- The job: close the filler neck of a 4 L reagent bottle, yet let the bottle breathe while liquid is pumped out and back.
- Neck: outside thread 46 in diameter, 3 pitch, starting at the rim and running 9.5 down. The bottle's shoulder is 20 below the rim.
- The seal is on the flat rim, which is the datum.
- 20 mm is free above the rim; the next bottle's neck is 92 away.
- Air flow up to 80 ml/s, either way.
- Opened daily by gloved hands, about 1.2 N m to loosen.
- Vapour of formalin, ethanol and xylene, room temperature to 45 °C.
- 3,200 a year.

3,200 a year justifies an injection mould, and PP is tough enough for a thread that is opened daily. The flat ceiling, 3 mm thick, seals directly on the rim, so there is no liner to lose.

The thread takes the top 7.5 mm, two and a half turns. Below it the bore opens from 47 to 47.5 mm: that is draft, and it guides the cap onto the neck. The core has to unscrew from the thread. The skirt ends 18 below the rim, 2 mm clear of the shoulder.

Twelve tapered ribs stand 0.8 mm proud for a wet glove, above a 59 mm collar at the lower edge. A 2 mm hole in the ceiling is the breather. At 80 ml/s the air moves at 25 m/s and costs about 1 kPa, little for a 3 mm bottle wall.

The model, in CadQuery:

```python
"""Bottle cap. From the rim of the neck, on which its ceiling seals."""

import cadquery as cq

NECK_D = 46
CAP_D, CAP_RIM, CAP_H, CAP_WALL, CAP_THREAD = 54, 59, 21, 3, 7.5


def turned(*profile):
    """A round piece from its outline, as diameter and z."""
    return (
        cq.Workplane("XZ")
        .polyline([(d / 2, z) for d, z in profile])
        .close()
        .revolve(360, (0, 0), (0, 1))
    )


SKIRT = CAP_WALL - CAP_H
CAP_INSIDE = [(NECK_D + 1.5, SKIRT), (NECK_D + 1, -CAP_THREAD - 0.5), (NECK_D, -CAP_THREAD), (NECK_D, 0), (2, 0), (2, CAP_WALL)]  # with a breather

cap = turned((CAP_D - 3, CAP_WALL), (CAP_D - 1, CAP_WALL - 1), (CAP_D, SKIRT + 3), (CAP_RIM - 0.2, SKIRT + 2.5), (CAP_RIM, SKIRT), *CAP_INSIDE)

# grip ribs
ribs = (
    cq.Workplane("XY", origin=(0, 0, SKIRT + 2))
    .polarArray(CAP_D / 2 - 0.6, 0, 360, 12)
    .eachpoint(cq.Solid.makeCone(1.4, 1, CAP_H - 4), useLocalCoordinates=True)
)

result = cap.union(ribs)
```
